This is the soft left flank of a life-size stalking leopard, with the outer halves of its two left legs, fitted over a steel skeleton. Datums are the vertical neck axis, the floor and the body's mid-plane, where the right flank joins. Steel hoops reach 673 mm up. Flat bars lie 90 mm left at heights of 500, 560 and 620, from 187 to 597 mm behind the axis. Leg pipes of 26.9 mm stand in the plane 90 mm left: the hind one straight at 626 behind; the fore one at 215 behind up to 390 high, then slanting to 145 behind at 490. Feet end at 87 mm, and each carries two M8 screw heads, 24 and 48 mm ahead of its pipe. At the pipes' tops, cross bars 35 mm square, with their undersides 632.5 mm up, reach 103.5 mm left; their ends are cut at 45°, so their tops reach only 68.5 mm. Separate paws join at upright planes 125 and 526 mm behind the axis. Stretch fur joins at a plane through the neck axis, turned 21°, and at one 820 behind. A separate belly fills the space below 445 mm between the leg planes. Its hatch runs from 40 to 760 mm behind the axis, 42 mm to each side of the mid-plane and 70 mm from 280 to 495 behind; the way above it stays free up to 500 mm. Visitors lean on the back with 300 N. Yearly: 20.

Twenty identical flanks a year are too many to carve and too few for metal moulds, so this is polyurethane foam from a mould taken off one sculpted master.

Flank and outer leg halves are one piece, which leaves no seam across shoulder or thigh where the eye rests. The piece ends at the mid-plane and, in the legs, at the plane of the pipes, so it draws straight out sideways, except behind the hind thigh. There the leg half stands clear of the rump's underside, and the wedge-shaped gap between them, about 50 mm high, catches the mould; the leg's inner half fills it later. The mould needs a loose core there, which comes out with the foam and is then pulled out downward.

The back rises to 793 mm, which leaves 120 mm of foam over the hoops there, and 89 mm over the foremost one, to spread a visitor's weight. Between the legs the flank stands up to 145 mm out, 55 mm beyond the bars. The cavity's flat sides and roof bear on bars and hoops and give the glue its area.

Grooves 28 mm wide take the leg pipes with about half a millimetre to spare on each side. They open into the cavity over their full width, so the piece goes over the pipes from the side. A groove only as deep as the pipe would leave a bridge of foam up to 18 mm thick between the hind one and the cavity, from 445 to 460 mm up. Two creases, 3 mm deep, behind the shoulder and ahead of the thigh make the animal look in motion.

The model, in build123d:

```python
"""Left side. x runs toward the tail from a point 70 mm behind the neck axis, y from the mid-plane to the animal's right, so that this piece lies at negative y, and z up from the floor."""

import functools
import math
from build123d import *

RAIL_LENGTH = 1320
TUBE, CARRIAGE_Z = 30, 67
CARRIAGE_TOP = CARRIAGE_Z + TUBE / 2
LEG_Y = 90
SPINE_D = 33.7
PIPE_BEND_R = 60
PLATE_T = 5
FOOT_BOLTS = (24, 48)
SOLE_Z = CARRIAGE_TOP + PLATE_T
BAR, BAR_Z, SHOULDER_X, HIP_X = 35, 650, 75, 556
BAR_BOTTOM, BAR_LENGTH = BAR_Z - BAR / 2, 207
LEG_CORES = {  # corners of each leg's tube: x, z
    "left fore": [(145, SOLE_Z), (145, 390), (SHOULDER_X, 490), (SHOULDER_X, BAR_BOTTOM)],
    "right fore": [(-52, SOLE_Z), (-52, 300), (SHOULDER_X, 490), (SHOULDER_X, BAR_BOTTOM)],
    "left hind": [(HIP_X, SOLE_Z), (HIP_X, BAR_BOTTOM)],
    "right hind": [(686, SOLE_Z), (686, 240), (HIP_X, 490), (HIP_X, BAR_BOTTOM)],
}
HOOP_ROD = 6
HOOP_BOTTOM = 445
HOOP_TOP = BAR_Z + SPINE_D / 2 + HOOP_ROD
NECK_X = -70
NECK_MID = 21
CHEST_R, CHEST_Z, CHEST_H = 112, 533, 158
BELLY_XS, HATCH_X, HATCH_Y, HATCH_BAY, HATCH_R = (-140, 690), -30, 42, (210, 425, 70), 20  # the hatch passes between the legs, and is wider in its bay
NECK_FUR_Z = 525
RUMP_X = 750
TAIL_FUR_AT = (-27, 541)
CREASES = [[(116, 724), (110, 673), (115, 620), (126, 565), (141, 510)], [(476, 745), (462, 695), (449, 640), (444, 585), (442, 520), (445, 450)]]  # behind the shoulder and ahead of the thigh: x, z
CREASE_R, CREASE_DEPTH = 6, 3
PAW_Z, PAW_H, PAW_W = 119, 36, 43
TORSO = [  # x, back, belly, five half widths from the back down
    (-70, 697, 373, 56, 97, 112, 97, 56),
    (-25, 728, 363, 61, 106, 122, 105, 59),
    (20, 747, 354, 71, 119, 134, 116, 63),
    (70, 745, 348, 73, 122, 138, 121, 66),
    (120, 740, 345, 66, 113, 132, 122, 70),
    (175, 761, 346, 67, 115, 138, 128, 76),
    (240, 780, 355, 70, 120, 144, 134, 80),
    (310, 789, 366, 72, 122, 145, 135, 82),
    (380, 793, 373, 72, 120, 140, 130, 80),
    (450, 790, 377, 69, 113, 127, 118, 76),
    (515, 780, 383, 76, 128, 141, 122, 74),
    (585, 763, 396, 78, 131, 145, 122, 66),
    (655, 735, 414, 73, 124, 139, 116, 58),
    (715, 701, 446, 62, 106, 120, 101, 52),
    (758, 664, 492, 46, 78, 89, 76, 42),
    (785, 626, 540, 25, 43, 50, 43, 25),
    (794, 594, 574, 5, 9, 10, 9, 5),
]
PAW_XS = {"left fore": 55, "right fore": -133, "left hind": 456, "right hind": 614}
SHOULDER = [(-2, 615, 122, 615, 32, 30), (30, 650, 90, 650, 12, 12)]
HAUNCH = [(466, 600, 736, 595, 54, 42), (492, 660, 698, 645, 34, 30), (550, 698, 640, 690, 10, 10)]
LEGS = {  # from the paw up: x and z of the front, x and z of the back, half widths outside and inside
    "left fore": [(73, 152, 102, 83, 42, 42), (88, 156, 149, 92, 40, 40), (97, 172, 183, 126, 39, 39), (102, 196, 200, 176, 39, 38), (98, 226, 196, 224, 39, 37), (83, 262, 186, 268, 40, 37),
                  (58, 303, 181, 318, 43, 39), (22, 346, 180, 368, 48, 42), (-10, 400, 178, 424, 54, 44), (-28, 475, 168, 490, 56, 44), (-24, 550, 150, 555, 51, 40), *SHOULDER],
    "right fore": [(-116, 154, -94, 83, 42, 42), (-103, 161, -57, 98, 40, 40), (-93, 176, -24, 134, 39, 39), (-86, 202, -1, 180, 38, 37), (-83, 240, 6, 236, 39, 37), (-83, 295, 20, 296, 42, 38),
                   (-83, 350, 52, 346, 47, 42), (-74, 410, 102, 402, 53, 44), (-54, 480, 140, 475, 56, 44), (-32, 550, 142, 548, 51, 40), *SHOULDER],
    "left hind": [(475, 152, 499, 83, 42, 42), (495, 149, 546, 89, 40, 40), (514, 156, 580, 114, 38, 38), (526, 180, 599, 159, 36, 36), (530, 215, 616, 210, 36, 34), (522, 258, 637, 262, 37, 34),
                  (502, 306, 640, 312, 40, 35), (476, 350, 648, 360, 46, 38), (456, 398, 682, 412, 54, 42), (454, 460, 726, 472, 61, 46), (456, 530, 746, 535, 62, 46), *HAUNCH],
    "right hind": [(630, 152, 655, 83, 42, 42), (644, 150, 696, 89, 40, 40), (655, 157, 726, 116, 38, 38), (661, 180, 738, 164, 36, 36), (657, 212, 751, 215, 36, 34), (636, 250, 749, 262, 37, 34),
                   (600, 296, 715, 312, 40, 35), (552, 344, 698, 362, 46, 38), (504, 398, 704, 414, 54, 42), (474, 460, 730, 472, 61, 46), (462, 530, 746, 535, 62, 46), *HAUNCH],
}
TORSO_ROOM = [(-150, 535, 86, 135), (-40, 535, 86, 135), (45, 548, 112, 170), (650, 572, 116, 140), (720, 574, 97, 104), (770, 578, 58, 62)]  # x, z, half width, half height
HATCH_ROOM_TOP = 500
GROOVE_W = 28


def polar(length, angle):
    return Vector(length, 0).rotate(Axis.Z, angle)


def side_of(leg):
    return -1 if leg.startswith("left") else 1


NECK_GAP = Plane((NECK_X, 0, NECK_FUR_Z), x_dir=polar(1, NECK_MID - 90), z_dir=-polar(1, NECK_MID))  # z runs out of the torso, y upward
TAIL_GAP = Plane((RUMP_X, *TAIL_FUR_AT), x_dir=(0, 1, 0), z_dir=(1, 0, 0))


def eased(rows, count):
    """So many rows at even steps, on a smooth spline through the given ones."""
    steps = [math.dist(a, b) ** 0.75 for a, b in zip(rows, rows[1:])]
    rates = [[(v - u) / h for u, v in zip(a, b)] for a, b, h in zip(rows, rows[1:], steps)]
    slopes = [rates[0], *rates]
    for _ in range(30):
        inner = [[(3 * (p * k + q * h) - k * before - h * after) / (2 * (h + k)) for p, q, before, after in zip(a, b, u, v)]
                 for a, b, h, k, u, v in zip(rates, rates[1:], steps, steps[1:], slopes, slopes[2:])]
        slopes = [[(3 * p - q) / 2 for p, q in zip(rates[0], inner[0])], *inner, [(3 * p - q) / 2 for p, q in zip(rates[-1], inner[-1])]]
    out = []
    for i in range(count):
        s, k = i * sum(steps) / (count - 1), 0
        while k < len(steps) - 1 and s > steps[k]:
            s, k = s - steps[k], k + 1
        t, h = s / steps[k], steps[k]
        out.append([(1 + 2 * t) * (1 - t) ** 2 * a + t * (1 - t) ** 2 * h * p + t * t * (3 - 2 * t) * b + t * t * (t - 1) * h * q
                    for a, b, p, q in zip(rows[k], rows[k + 1], slopes[k], slopes[k + 1])])
    return out


def oval(width, fullness=1.0):
    return tuple(width * math.sin(k * math.pi / 6) ** (1 / fullness) for k in range(1, 6))


def half_section(row, side, y):
    """From a to b in the plane at y, swelling to that side by the row's half widths."""
    xa, za, xb, zb, *widths = row
    a, b, out, step = Vector(xa, y, za), Vector(xb, y, zb), Vector(0, side, 0), math.pi / (len(widths) + 1)
    points = [a + (b - a) * (1 - math.cos(k * step)) / 2 + out * w for k, w in enumerate((0, *widths, 0))]
    ways = [out * w * step / math.sin(step) for w in (widths[0], -widths[-1])]
    return Face(Wire([Edge.make_spline(points, ways, parameters=list(range(len(points))), scale=False), Edge.make_line(b, a)]))


def half_body(rows, side, y=0):
    with BuildPart() as body:
        loft([half_section(row, side, y) for row in rows])
    return body.part


@functools.cache
def torso_skin():
    """The left half, closed in front by a dome."""
    dome = [(NECK_X - CHEST_R * v.Y, CHEST_Z + CHEST_H * v.X, CHEST_Z - CHEST_H * v.X, *oval(CHEST_R * v.X)) for v in (polar(1, a) for a in (85, 68, 48, 25))]
    return half_body([(x, top, x, bottom, *widths) for x, top, bottom, *widths in eased(dome + TORSO, 36)], -1)


@functools.cache
def torso_half(side):
    return torso_skin() if side < 0 else torso_skin().mirror(Plane.XZ)


@functools.cache
def leg_skin(leg, outer):
    x, side = PAW_XS[leg], side_of(leg)
    rows = eased([(x, PAW_Z + PAW_H, x, PAW_Z - PAW_H, PAW_W, PAW_W), *LEGS[leg]], 28)
    return half_body([(*row[:4], *oval(row[4 if outer else 5])) for row in rows], side if outer else -side, side * LEG_Y)


def bent_line(points, radius):
    with BuildLine() as line:
        if len(points) > 2:
            FilletPolyline(*points, radius=radius)
        else:
            Line(*points)
    return line.wires()[0]


@functools.cache
def leg_room(leg):
    """What the tube, its bolts and the end of its bar take from the foam. The room runs on through the mid-plane, so that the piece goes over them from the side."""
    (foot, _), (bar, _) = LEG_CORES[leg][0], LEG_CORES[leg][-1]
    band = Face(bent_line(LEG_CORES[leg], PIPE_BEND_R).offset_2d(GROOVE_W / 2))
    with BuildPart() as room:
        with BuildSketch(Plane.XZ):
            add(band)
            with Locations((bar, BAR_BOTTOM + 7)):
                RectangleRounded(BAR + 6, 22, 6)
            with Locations((foot - FOOT_BOLTS[1] / 2, SOLE_Z)):
                RectangleRounded(FOOT_BOLTS[1] + 22, 24, 6)
        extrude(amount=BAR_LENGTH / 2, both=True)
    return room.part


def legs_of(side):
    return [leg for leg in LEGS if side_of(leg) == side]


def hollowed(skin, rooms):
    with BuildPart() as foam:
        add(skin)
        for room in rooms:
            add(room, mode=Mode.SUBTRACT)
    return foam.part


def slab(sketch, depth):
    """A room through the middle plane, so deep to each side; the sketch reads x and z."""
    with BuildPart() as room:
        with BuildSketch(Plane.XZ):
            add(sketch)
        extrude(amount=depth, both=True)
    return room.part


def span(xs, zs):
    with BuildSketch() as sketch:
        with Locations((xs[0], zs[0])):
            Rectangle(xs[1] - xs[0], zs[1] - zs[0], align=Align.MIN)
    return sketch.sketch


def belly_box():
    return slab(span(BELLY_XS, (0, HOOP_BOTTOM)), LEG_Y)


def hatch_prism():
    """All that lies over and under the belly hatch."""
    with BuildPart() as prism:
        with BuildSketch() as plan:
            for start, end, half in ((HATCH_X, BELLY_XS[1], HATCH_Y), HATCH_BAY):
                with Locations((start, 0)):
                    Rectangle(end - start, 2 * half, align=(Align.MIN, Align.CENTER))
            fillet([v for v in plan.vertices() if v.X == HATCH_X or abs(v.Y) > HATCH_Y + 1], HATCH_R)
        extrude(amount=HATCH_ROOM_TOP)
    return prism.part


@functools.cache
def torso_room():
    """It follows the skin at chest and rump; its flanks lie on the flat bars and its roof on the hoops."""
    with BuildPart() as room:
        for x, z, half_width, half_height in TORSO_ROOM:
            with BuildSketch(Plane.YZ.offset(x)):
                with Locations((0, z)):
                    Ellipse(half_width, half_height)
        loft(ruled=True)
        add(slab(span((-RAIL_LENGTH, RAIL_LENGTH), (0, HOOP_TOP)), LEG_Y), mode=Mode.INTERSECT)
    return room.part


def beyond(gap, depth=0, way=1):
    """A block round the neck or the tail's root, from so deep in its gap on outward or back."""
    width, height, length = 4 * CHEST_R, 2.5 * CHEST_H, 2 * CHEST_R
    return gap.offset(depth).location * Pos(-width / 2, -height / 2, min(way, 0) * length) * Solid.make_box(width, height, length)


def cut_off(side, skin, rooms, block):
    """Skin and rooms of a half that ends at a block. The end faces left: it belongs to the left half's skin, and is a room of the right one."""
    return (hollowed(skin, [block]), rooms) if side < 0 else (skin, [*rooms, block])


def on_skin(bodies, start, way):
    """Where a ray leaves the last of the bodies."""
    return max((point for body in bodies for point, _ in body.find_intersection_points(Axis(start, way))), key=Vector(way).dot)


def crease(points, side):
    """A round groove down the flank that runs out at both ends."""
    rows, skin = eased(points, 9), torso_skin().solid()
    with BuildPart() as groove:
        for k, (x, z) in enumerate(rows):
            at = on_skin([skin], (x, 0, z), (0, -1, 0))
            out = skin.faces().sort_by(SortBy.AREA)[-1].normal_at(at)
            centre = at + out * (CREASE_R - CREASE_DEPTH if 0 < k < len(rows) - 1 else CREASE_R + 1)
            with BuildSketch(Plane(centre, x_dir=out, z_dir=out.cross(Vector(1, 0, 0)))):
                Circle(CREASE_R)
        loft()
    return groove.part if side < 0 else groove.part.mirror(Plane.XZ)


def side_form(side):
    """Skin and rooms of half the torso, with the outer halves of both legs; the belly is left open."""
    trunk, rooms = cut_off(side, torso_half(side), [torso_room(), hatch_prism(), *(leg_room(leg) for leg in legs_of(side))], beyond(NECK_GAP))
    with BuildPart() as foam:
        add(trunk)
        add([beyond(TAIL_GAP), belly_box(), *(crease(points, side) for points in CREASES)], mode=Mode.SUBTRACT)
        for leg in legs_of(side):
            add(leg_skin(leg, True))
        split(bisect_by=Plane.XY.offset(SOLE_Z))
    return foam.part, rooms


result = hollowed(*side_form(-1))
```
